A quadcopter's power button passes a finger's push to a tactile switch and shows that the craft is on, by the light of a red lamp on the board beneath. Heights are from the board's top: the switch's plunger, 2.2 mm across, ends at 2.5 mm and moves 0.2 mm at 2.5 N. The cover has a square opening with cut corners, 15.3 mm across the flats and 18.3 mm across the corners; the underside of its collar lies at 5.45 mm and its rim at 7.6 mm. The button must not fall out, rattle the switch on, or be pressed by the lid of a box. Make 100,000 a year.

Light has to pass through the part, so it is moulded in red translucent polycarbonate and painted black on its top alone. A masked ring symbol, 4.4 mm across and 0.3 mm deep, stays clear, as do the sides.

The cap's top lies at 7.5 mm, 0.1 mm under the rim, so a flat lid rests on the cover. A flange 16.8 mm across the flats cannot pass the 15.3 mm opening. It sits 0.3 mm under the collar, so that tolerances do not hold the switch down.

A 2 mm stem in the middle rests on the plunger, whose own dome returns the cap. The rest is hollow, with a roof and, above the flange, walls of about 1 mm, which lets the lamp reach the rim and keeps the moulding even.

The part in FreeCAD (millimetres):

```python
"""Button. The board's top lies at z = 20. x runs along the craft's front right arm, so the symbol is turned by 45 degrees to point forward."""

import math
import FreeCAD as App
import Part
from FreeCAD import Vector

RIB_DRAFT = 0.6
ROOT_ROUND = 0.3  # inside corners
ARM_ANGLE = 45
BUTTON = [(24.0, 8.4, 9.9), (25.15, 8.35, 9.85), (25.15, 7.4, 8.9), (27.2, 7.35, 8.85), (27.5, 7.05, 8.5)]  # its top lies just under the cover's rim
BUTTON_ROOM = [(BUTTON[0][0], 6.45, 7.95), (26.5, 6.4, 7.9)]
STEM_D = 2.0
GLOW_RING_D, GLOW_WIDE, GLOW_DEEP = 4.4, 0.6, 0.3  # the lit ring: a groove that is masked from the paint, like the cap's sides
SWITCH_H = 2.5
BOARD_T = 0.8
BOARD_Z = 19.2
BOARD_TOP = BOARD_Z + BOARD_T


def faceted(sections):
    """A solid with flat facets through sections that have the same number of corners."""
    sections = [[Vector(*p) for p in s] for s in sections]
    facets = [sections[0][::-1], sections[-1]]
    for one, two in zip(sections, sections[1:]):
        for a, b, c, d in zip(one, one[1:] + one[:1], two[1:] + two[:1], two):
            facets.append([a, b, c, d])
    return Part.Solid(Part.Shell([Part.Face(Part.makePolygon(f + f[:1])) for f in facets]))


def cut_square(z, x, y, cut):
    """The corners of a rectangle, x and y from its middle, with its corners cut."""
    return [(x, cut - y, z), (x, y - cut, z), (x - cut, y, z), (cut - x, y, z), (-x, y - cut, z), (-x, cut - y, z), (cut - x, -y, z), (x - cut, -y, z)]


def tier(z, flat, corner):
    return cut_square(z, flat, flat, 2 * flat - corner * math.sqrt(2))


def tiers(rows):
    return faceted([tier(*row) for row in rows])


def lean_in(height, angle=RIB_DRAFT):
    return abs(height) * math.tan(math.radians(angle))


def post(diameter, root, tip):
    """A boss that is blended into the wall on which it stands."""
    way, foot = math.copysign(1, tip - root), diameter / 2 + lean_in(tip - root)
    start, end = Vector(foot + ROOT_ROUND, 0, root), Vector(foot, 0, root + way * ROOT_ROUND)
    bulge = ROOT_ROUND * (1 - math.sqrt(0.5))
    side = Part.makePolygon([start, Vector(0, 0, root), Vector(0, 0, tip), Vector(diameter / 2, 0, tip), end])
    blend = Part.Arc(end, Vector(foot + bulge, 0, root + way * bulge), start).toShape()
    profile = Part.Face(Part.Wire(side.Edges + [blend]))
    return profile.revolve(Vector(0, 0, 0), Vector(0, 0, 1), 360)


def hollow(rows, floor):
    """A room in tiers, with the corners round its floor (0) or its ceiling (-1) rounded."""
    room = tiers(rows)
    return room.makeFillet(ROOT_ROUND, [e for e in room.Edges if abs(e.CenterOfMass.z - rows[floor][0]) < 0.01])


top = BUTTON[-1][0]
button = tiers(BUTTON).cut(hollow(BUTTON_ROOM, -1))
button = button.fuse(post(STEM_D, BUTTON_ROOM[-1][0], BOARD_TOP + SWITCH_H))

# the symbol, drawn with its bar along x and then turned forward
base = Vector(0, 0, top - GLOW_DEEP)
ring = Part.makeCylinder(GLOW_RING_D / 2, GLOW_DEEP, base)
ring = ring.cut(Part.makeCylinder(GLOW_RING_D / 2 - GLOW_WIDE, GLOW_DEEP, base))
bar_start = GLOW_RING_D / 3 - GLOW_RING_D / 4
gap = Part.makeBox(GLOW_RING_D / 2, 3 * GLOW_WIDE, GLOW_DEEP, base + Vector(bar_start, -1.5 * GLOW_WIDE, 0))
bar = Part.makeBox(GLOW_RING_D / 2, GLOW_WIDE, GLOW_DEEP, base + Vector(bar_start, -GLOW_WIDE / 2, 0))
for groove in (ring.cut(gap), bar):
    button = button.cut(groove.rotated(Vector(0, 0, 0), Vector(0, 0, 1), 90 - ARM_ANGLE))

result = button.removeSplitter()
Part.show(result)
```
